This shaft joins a gear to a propeller on a toy drone, four per craft, 400,000 a year.

What it meets, in order along its axis:
- a plastic gear wheel, bore 1.86 mm with its mouth chamfered to 2.09 mm, 3 mm long, pressed on one end;
- two oil-filled bronze bushes, bore 2.03 mm, each 2 mm long, pressed into the two ends of a nylon tower, with their outer faces 22.3 mm apart;
- a 0.3 mm thrust washer with a 2.2 mm bore (on two of the four shafts it sits next to the wheel instead);
- a plastic propeller driver, bore 1.86 mm with the same chamfered mouth and 5.9 mm deep, pressed on the other end.

Between wheel and driver there must be 0.5 mm of end float beyond bushes and washer. The shaft is pushed through both bushes with the wheel already on it.

It turns at 5,060 rpm and carries 6 mN m, 13 mN m at peak. In a crash the propeller, whose middle is 11 mm outside the nearer bush, may be knocked sideways with 5 N. The shaft must stay straight, and neither end may slip in its plastic hub.

The knurl that stops the hubs slipping must not scrape the bushes on its way through. So the ends are thinner than the journal: 1.9 mm against 2.0 mm, which leaves room for the knurl's crests inside the 2.03 mm bore.

The lengths follow from the stack. The journal is 22.3 + 0.3 + 0.5 = 23.1 mm long, which is also the distance between wheel and driver. Its shoulders cannot set that distance: they are only 0.05 mm high, the wheel's chamfered mouth would let its shoulder in by 0.08 mm, and the driver meets the shaft's end at the bottom of its bore before its mouth can bear on the other. Stops on the press must set it, with the wheel flush with its end of the shaft and the driver 23.1 mm from the wheel. With 3.0 mm for the wheel and 5.9 mm for the driver, the shaft is 32 mm long. Chamfers of 0.2 mm lead the ends into their bores.

The sideways knock decides the strength: 5 N × 10.7 mm on the 1.9 mm section at the driver's mouth gives about 80 MPa. Torque adds less than 10 MPa. Hardened 420 stainless steel takes this easily and wears well in bronze.

At 400,000 a year the blanks are cut from wire and their ends reduced in a header and knurled. After hardening, only the journal is ground.

On plain ends, 0.04 mm of press fit alone may slip as the plastic relaxes. So both ends have a straight knurl of 14 rounded crests, 1.98 mm over them, with 1.96 to 2.00 mm allowed. At 1.98 mm they bite 0.06 mm deep into the 1.86 mm bores, and even at 2.00 mm they pass the bushes with 0.03 mm to spare. Their fronts slope, so that they don't catch on a bush's rim, and they stop 0.4 mm short of the journal, which keeps them out of the section at the driver's mouth.

The crests hold even if the press fit is gone. The wheel's are the shorter, 2.2 mm long, and stand 0.04 mm high. The peak torque puts 13 N mm / 0.97 mm = 13.4 N on 14 × 2.2 × 0.04 = 1.23 mm² of their flanks, or about 11 MPa. Acetal, the plastic of both hubs, yields at about 60 MPa.

CAD program (CadQuery, mm):

```python
"""Rotor shaft, with the driver's end at z = 0 and the wheel's end at the top."""

import math
import cadquery as cq

TOWER_GEAR_END = 8.3
TOWER_PROP_END = 14.0
SHAFT_D, SHAFT_LENGTH, SHAFT_CHAMFER = 2.0, 32.0, 0.2
KNURL_D = 1.9  # both ends, without the crests of their knurls; the driver's end must pass through the bushes
CRESTS, CREST_D, KNURL_OVER = 14, 0.2, 1.98  # of each knurl: how many, how round, and the size over them, 1.96 to 2.00
KNURL_GAP, KNURL_LEAD = 0.4, 0.15  # plain length at both ends of each knurl, and the slope that leads its crests in
WASHER_T = 0.3
END_FLOAT = 0.5  # of each rotor shaft, as moulded: the nylon tower grows between wheel and driver with damp and warmth
WHEEL_Z = TOWER_GEAR_END + END_FLOAT
WHEEL_HUB = 3.0
DRIVER_Z = TOWER_PROP_END + WASHER_T
SHAFT_IN_DRIVER = SHAFT_LENGTH - WHEEL_Z - WHEEL_HUB - DRIVER_Z
JOURNAL = (SHAFT_IN_DRIVER, SHAFT_LENGTH - WHEEL_HUB)

shaft = (
    cq.Workplane("YZ")
    .polyline([
        (0, 0),
        (KNURL_D / 2 - SHAFT_CHAMFER, 0),
        (KNURL_D / 2, SHAFT_CHAMFER),
        (KNURL_D / 2, JOURNAL[0]),
        (SHAFT_D / 2, JOURNAL[0]),
        (SHAFT_D / 2, JOURNAL[1]),
        (KNURL_D / 2, JOURNAL[1]),
        (KNURL_D / 2, SHAFT_LENGTH - SHAFT_CHAMFER),
        (KNURL_D / 2 - SHAFT_CHAMFER, SHAFT_LENGTH),
        (0, SHAFT_LENGTH),
    ])
    .close()
    .revolve(360, (0, 0), (0, 1))
)

middle = (KNURL_OVER - CREST_D) / 2
tip = CREST_D / 2 - KNURL_LEAD * math.tan(math.radians(30))
for shoulder, end in ((JOURNAL[0], 0), (JOURNAL[1], SHAFT_LENGTH)):
    way = math.copysign(1, end - shoulder)
    back = shoulder + way * KNURL_GAP
    front = end - way * KNURL_GAP
    crest = (
        cq.Workplane("XZ")
        .polyline([
            (middle, back),
            (middle - CREST_D / 2, back),
            (middle - CREST_D / 2, front),
            (middle - tip, front + way * KNURL_LEAD),
            (middle, front + way * KNURL_LEAD),
        ])
        .close()
        .revolve(360, (middle, 0), (middle, 1))
    )
    for k in range(CRESTS):
        shaft = shaft.union(crest.rotate((0, 0, 0), (0, 0, 1), 360 * k / CRESTS))

result = shaft
```
